A CD player unit must swing up to a disc in a changer's tray. Design the frame that carries it. Datum: the hinge axis; x from the unit's centreline, to the right as seen from the front, y forward, z up, in the raised position; mm.
- Seats for 4 mm hinge pins at x ±41.5 to ±43.5, room to ±48; swing 9° down.
- Player: 115 g, on four cushions of bore 5.8 and height 6 at x ±30, y 14 and 84. Its spindle is at y 74, its cone's tip at z 21. Motors and board hang below, within x ±19, y 9 to 87.
- A cam lifts at x -59, y 44, z -6.
- The carousel's underside is at z 11.2, the disc's at z 13. Before the cone reaches the disc, the frame must bring the carousel's slot, 9.4 wide, within 2 mm of its place at x -70.5, y 83.
- A spring pulls forward with 2.5 N at x -38.7, z 30.
- The disc clamp's bridge crosses above the frame from y 53 to 95, with its underside at z 23.7.
- The well is ±41.5 wide, y -5 to 101, with slots for side arms.
- 100,000 a year.

The cam pushes on one side only, so twist is the main problem. The frame is an ABS moulding 80 × 100 mm and 12 mm deep, with an outer skirt, an inner skirt round the player's window, and zigzag ribs between them. The ribs tie the skirts together and resist twisting far better than a flat plate. The spindle's sag is estimated at 0.4 mm, still to be tested.

One side arm ends in a ball nose of radius 2 mm for the cam. Another carries a blade 9 mm wide that narrows to 1.4 mm at its tip, 23 mm above the axis. The blade enters the carousel when the frame is still about 8.2° down; the cone's edge reaches the disc at 6.7°. By then the slot can be at most 1.9 mm off, and the widening blade centres it as the frame rises further.

Pins, cushion posts and a mast for the spring are moulded on. The mould parts through the pins' axis; a slide forms the spring's hole in the mast.

The part in FreeCAD (millimetres):

```python
"""Lift. Zigzag ribs between two skirts keep it from twisting, since the cam bears on one side.

Drawn raised, with the hinge axis at y = 306, z = 336.8; here y runs backward.
"""

import math

import FreeCAD as App
import Part
from FreeCAD import Vector

RIB = 2
PILOT = 2.3
TRAY_Z = 337
BRIDGE_Z = 360.5
TRAY_TOP = TRAY_Z + RIB
CAROUSEL = (0, 126)
POCKETS = 5
BIG_MODULE = 1.5
PINION = 14
RING = 112
PINION_R = BIG_MODULE * PINION / 2
RING_MESH_X = CAROUSEL[0] + (BIG_MODULE * RING / 2 + PINION_R) * math.cos(math.radians(12 * 360 / RING))
LIFT_DRIVE = (-RING_MESH_X, 262)
LIFT_PIVOT = Vector(0, 306, TRAY_TOP - 2.2)
LIFT_HALF = 40
LIFT_YS = (208, 308)
PIN_D = 4
LIFT_DEPTH, LIFT_WINDOW, LIFT_BAYS = 12, 21, 6
CAM_R, NOSE_R = 15, 2
NOSE = Vector(LIFT_DRIVE[0] + CAM_R, LIFT_DRIVE[1], LIFT_PIVOT.z - 4)
INDEX_ANGLE, INDEX_R, INDEX_W, INDEX_TOP = 90 + 180 / POCKETS, 120, 9, BRIDGE_Z - 0.7  # a pointed blade locks the carousel before the cone meets the disc
INDEX_X = CAROUSEL[0] + INDEX_R * math.cos(math.radians(INDEX_ANGLE))
INDEX_Y = CAROUSEL[1] + INDEX_R * math.sin(math.radians(INDEX_ANGLE))
CUSHIONS, CUSHION_H = [(x, y) for x in (-30, 30) for y in (222, 292)], 6
HOOK_X, HOOK_Z, HOOK_HOLE, MAST_FRONT = 1.25 - LIFT_HALF, BRIDGE_Z + 6.5, 2, 302

X, Z = Vector(1, 0, 0), Vector(0, 0, 1)


def inset(height, taper=0.5):
    return abs(height) * math.tan(math.radians(taper))


def block(x0, x1, y0, y1, z, height, by=0, taper=0):
    """A block between the given sides, grown by the given amount, that narrows from height z up or down."""
    x, y = abs(x1 - x0) / 2 + by, abs(y1 - y0) / 2 + by
    d = inset(height, taper)
    wedge = Part.makeWedge(-x, 0, -y, d - y, d - x, x, abs(height), y, y - d, x - d)
    return (
        wedge
        .rotated(Vector(), X, 90 if height > 0 else -90)
        .translated(Vector((x0 + x1) / 2, (y0 + y1) / 2, z))
    )


def strip(a, b, width, z, height, taper=0):
    along = b - a
    half = along.Length / 2
    return (
        block(-half, half, -width / 2, width / 2, z, height, taper=taper)
        .rotated(Vector(), Z, math.degrees(math.atan2(along.y, along.x)))
        .translated((a + b) * 0.5)
    )


top, (front, back) = LIFT_PIVOT.z, LIFT_YS
foot = top - LIFT_DEPTH
outline = (-LIFT_HALF, LIFT_HALF, front, back)
window = (-LIFT_WINDOW, LIFT_WINDOW, front + 8, back - 9)

lift = block(*outline, top, -LIFT_DEPTH, taper=0.5)

# rounded corners, counterclockwise from the back right
corners = [
    (LIFT_HALF - 2, back - 2),
    (2 - LIFT_HALF, back - 2),
    (2 - LIFT_HALF, front + 2),
    (LIFT_HALF - 2, front + 2),
]
for i, (x, y) in enumerate(corners):
    centre = Vector(x, y, foot)
    square = Part.makeBox(3, 3, LIFT_DEPTH, centre).rotated(centre, Z, 90 * i)
    quarter = Part.makeCone(2 - inset(LIFT_DEPTH), 2, LIFT_DEPTH, centre, Z, 90).rotated(centre, Z, 90 * i)
    lift = lift.cut(square).fuse(quarter)
lift = lift.removeSplitter()

lift = lift.cut(block(*outline, foot, LIFT_DEPTH - RIB, by=-RIB, taper=0.5))
lift = lift.fuse(block(*window, top - RIB, RIB - LIFT_DEPTH, by=RIB, taper=0.5))
for s in -1, 1:
    knots = [
        Vector(s * (LIFT_WINDOW + 1 if i % 2 else LIFT_HALF - 1), front + 1 + i * (back - front - 2) / LIFT_BAYS, 0)
        for i in range(LIFT_BAYS + 1)
    ]
    for a, b in zip(knots, knots[1:]):
        lift = lift.fuse(strip(a, b, 1.7, top - RIB, RIB - LIFT_DEPTH, taper=0.5))
lift = lift.cut(block(*window, foot, LIFT_DEPTH, taper=0.5)).removeSplitter()

lift = lift.fuse(block(NOSE.x - 3, 1 - LIFT_HALF, NOSE.y - 2.2, NOSE.y + 2.2, top, -3))
lift = lift.fuse(block(NOSE.x + 3.5, 1 - LIFT_HALF, NOSE.y - 2, NOSE.y + 2, top, -7, taper=0.5))

for height in -3, 3:
    lift = lift.fuse(
        block(INDEX_X - INDEX_W / 2, 1 - LIFT_HALF, INDEX_Y - 1.5, INDEX_Y + 1.5, top, height, taper=0.5)
    )
blade = [
    (INDEX_X - INDEX_W / 2, top),
    (INDEX_X - INDEX_W / 2 + 0.2, INDEX_TOP - 3.5),
    (INDEX_X - 0.7, INDEX_TOP),
    (INDEX_X + 0.7, INDEX_TOP),
    (INDEX_X + INDEX_W / 2 - 0.2, INDEX_TOP - 3.5),
    (INDEX_X + INDEX_W / 2, top),
]
profile = Part.Face(Part.makePolygon([Vector(x, INDEX_Y - 2, z) for x, z in blade + blade[:1]]))
lift = lift.fuse(
    block(INDEX_X - INDEX_W, INDEX_X + INDEX_W, INDEX_Y - 1.5, INDEX_Y + 1.5, top, INDEX_TOP - top, taper=0.5)
    .common(profile.extrude(Vector(0, 4, 0)))
)

lift = lift.fuse(
    Part.makeCylinder(NOSE_R, 2, NOSE)
    .fuse(Part.makeSphere(NOSE_R, NOSE, Z, -90, 0, 360))
)

for s in -1, 1:
    lift = lift.fuse(
        Part.makeCylinder(PIN_D / 2, 9, Vector(s * (LIFT_HALF + 3) - 4.5, LIFT_PIVOT.y, top), X)
    )
    lift = lift.fuse(
        block(s * (LIFT_HALF - 1), s * (LIFT_HALF + 1.2), LIFT_PIVOT.y - 9, LIFT_PIVOT.y - 5, top, -3)
    )

# mast for the spring
lift = lift.fuse(block(-LIFT_HALF, 2.5 - LIFT_HALF, MAST_FRONT, back - 1, top, HOOK_Z + 3 - top, taper=0.5))
lift = lift.cut(Part.makeCylinder(HOOK_HOLE / 2, 5, Vector(HOOK_X - 2.5, MAST_FRONT + 3, HOOK_Z), X))

for x, y in CUSHIONS:
    lift = lift.fuse(
        Part.makeCone(5.8 / 2, 5.8 / 2 - inset(CUSHION_H), CUSHION_H, Vector(x, y, top))
    )
    depth = CUSHION_H + RIB
    lift = lift.cut(
        Part.makeCone(PILOT / 2, PILOT / 2 - inset(depth), depth, Vector(x, y, top + CUSHION_H), -Z)
    )

result = lift.removeSplitter()
Part.show(result)
```
